The liquid tank of a spraying drone hangs on two horizontal 16 mm tubes, held by saddles. Between tank and tube, each saddle needs a block that takes its screws without piercing the tank.

- Datum: the point where the tube touches the block's outer face. The tube runs left to right.
- The tank's wall is flat HDPE, 3 mm thick, 8 mm behind that face. The flat reaches 16 mm to either side, 30 mm up and 44 mm down.
- Saddle: four M3 screws at ±4 mm sideways and ±14.5 mm in height. Their threaded brass inserts are 4 mm across and 6 mm long.
- A fifth insert, as a spare, 25 mm below the datum.
- Load: 120 N up or down at the tube's axis, 8 mm in front of the face, on a hard landing.
- Pesticide and wash water.
- 4,000 a year, four on each tank.

Since the tank is HDPE and mustn't be pierced, the block is HDPE too and is welded to it. Injection moulding gives the insert holes without drilling.

It is 28 mm wide and reaches from 39 mm below the tube to 26 mm above, inside the flat. It is moulded 9 mm thick for a gap of 8 mm, because the weld melts away about 1 mm: the face of an 8 mm block would end that much short of the tube. Sides slope at 20°, so the foot on the tank is wider than the face. The load's moment is 120 N x 16 mm = 1.9 N m at the weld, spread over the 64 mm of height that are left once the foot has melted back.

A solid 9 mm block would sink as it cools, so it is cored from behind. This leaves 2.5 mm walls and thick bosses round the inserts, and all of them end on the weld plane.

The holes run right through. The tank's unbroken wall closes them and leaves 2 mm behind each insert. They narrow from 3.64 mm at the face to 3.48 mm at the back, so that the 4 mm inserts bite when they are pressed in hot. In holes 0.4 mm wider, an insert would be loose at the mouth and would hardly grip further in.

CAD program (FreeCAD, mm):

```python
"""Tank pad. Carries a saddle's inserts; z = 0 is its face, and y points up."""

import math

import FreeCAD as App
import Part
from FreeCAD import Vector

INSERT_D = {3: 4, 5: 6}
TANK_CLAMP_SCREWS, SPARE_INSERT = [(x, z) for x in (-4, 4) for z in (-14.5, 14.5)], (0, -25)
TANK_PAD_W, TANK_PAD_T, TANK_PAD_ENDS, TANK_PAD_WALL = 28, 8 + 1, (-39, 26), 2.5  # its thickness: the gap, and 1 that the weld melts away; its ends: from the tube's axis
UP = Vector(0, 0, 1)


def box_outline(a0, a1, b0, b1, radius, z):
    """A closed box outline at height z, its corners rounded."""
    r = radius
    return Part.Wire([
        Part.makeLine(Vector(a0 + r, b0, z), Vector(a1 - r, b0, z)),
        Part.makeCircle(r, Vector(a1 - r, b0 + r, z), UP, 270, 360),
        Part.makeLine(Vector(a1, b0 + r, z), Vector(a1, b1 - r, z)),
        Part.makeCircle(r, Vector(a1 - r, b1 - r, z), UP, 0, 90),
        Part.makeLine(Vector(a1 - r, b1, z), Vector(a0 + r, b1, z)),
        Part.makeCircle(r, Vector(a0 + r, b1 - r, z), UP, 90, 180),
        Part.makeLine(Vector(a0, b1 - r, z), Vector(a0, b0 + r, z)),
        Part.makeCircle(r, Vector(a0 + r, b0 + r, z), UP, 180, 270),
    ])


def slot_outline(x, y, r, z):
    """A closed slot outline at height z, its ends centred on -x and x."""
    return Part.Wire([
        Part.makeLine(Vector(-x, y - r, z), Vector(x, y - r, z)),
        Part.makeCircle(r, Vector(x, y, z), UP, -90, 90),
        Part.makeLine(Vector(x, y + r, z), Vector(-x, y + r, z)),
        Part.makeCircle(r, Vector(-x, y, z), UP, 90, 270),
    ])


def tapered_box(a0, a1, b0, b1, radius, height, taper):
    """A rounded box that stands on the pad's back and narrows upwards."""
    d = height * math.tan(math.radians(taper))
    return Part.makeLoft([
        box_outline(a0, a1, b0, b1, radius, back),
        box_outline(a0 + d, a1 - d, b0 + d, b1 - d, radius - d, back + height),
    ], True, True)


PAD_INSERTS = [*TANK_CLAMP_SCREWS, SPARE_INSERT]

(low, high), half, wall = TANK_PAD_ENDS, TANK_PAD_W / 2, TANK_PAD_WALL
back = -TANK_PAD_T
pad = tapered_box(-half, half, low, high, 7, TANK_PAD_T, 20)
pad = pad.makeFillet(2, [e for e in pad.Edges if e.CenterOfMass.z > -0.01])

# cored from behind, round the inserts' bosses
hollow = tapered_box(wall - half, half - wall, low + wall, high - wall, 7 - wall, TANK_PAD_T - wall, 20)
boss_r = INSERT_D[3]
boss_top_r = boss_r + TANK_PAD_T * math.tan(math.radians(1))
slot_x, slot_y = TANK_CLAMP_SCREWS[-1]
for y in (-slot_y, slot_y):
    boss = Part.makeLoft([slot_outline(slot_x, y, boss_r, back), slot_outline(slot_x, y, boss_top_r, 0)], True, True)
    hollow = hollow.cut(boss)
hollow = hollow.cut(Part.makeCone(boss_r, boss_top_r, TANK_PAD_T, Vector(*SPARE_INSERT, back)))
pad = pad.cut(hollow)

for x, y in PAD_INSERTS:
    pad = pad.cut(Part.makeCone(INSERT_D[3] / 2 - 0.26, INSERT_D[3] / 2 - 0.18, TANK_PAD_T, Vector(x, y, back)))  # the inserts are pressed in hot

result = pad
Part.show(result)
```
